Background: the blade motor of a robotic mower has its own driver board, in a sealed housing without a fan. The board's power transistors sit close together and need their heat spread out. This part does that from below.

Requirements, from the board's centre:

- The board is 62 x 40 mm with a flat, bare underside. A soft thermal pad, 65 x 42 x 0.5 mm, lies between it and this part.
- Four 2.9 mm screws at (±27, ±16) pass through board, pad and this part into plastic posts.
- Across the short side, a drum stands 24.5 mm away on one side and the housing's wall 22.8 mm on the other.
- It must not cut the pad, and must stay flat under the screws.
- 10,000 a year.

The housing's air is the only thing that can take the heat, so the part should be a flat spreader that reaches a little past the board. I make it 70 x 43 mm. That carries the whole 65 x 42 mm pad and still leaves over 1 mm to the wall.

Aluminium 5052-H32 conducts well, blanks cleanly and needs no coating in a dry housing. At 1.9 mm thick, a watt that travels from the middle to one end loses about 0.035 / (138 x 0.043 x 0.0019) = 3 K. The whole plate is therefore nearly as warm as its centre, and all of it gives off heat. It is also stiff enough to stay flat between four screws.

The holes are 3.2 mm, with the corners rounded to 3 mm. One stroke pierces and blanks it, and tumbling takes off the burr that would cut the pad.

The part in FreeCAD (millimetres):

```python
"""Heat plate."""

import FreeCAD as App
import Part
from FreeCAD import Vector

SIDES = (-1, 1)
DRIVER_SCREWS = [(u * 27, v * 16) for u in SIDES for v in SIDES]
HEAT_PLATE, HEAT_PLATE_T = (70, 43, 3), 1.9


def flat_plate(length, width, r, thickness, holes=(), d=0):
    plate = Part.makeBox(length, width, thickness, Vector(-length / 2, -width / 2, 0))
    corners = [
        e for e in plate.Edges
        if e.BoundBox.ZLength > thickness / 2
    ]
    plate = plate.makeFillet(r, corners)
    for x, y in holes:
        plate = plate.cut(Part.makeCylinder(d / 2, thickness + 2, Vector(x, y, -1)))
    return plate


result = flat_plate(*HEAT_PLATE, HEAT_PLATE_T, DRIVER_SCREWS, 3.2)
Part.show(result)
```
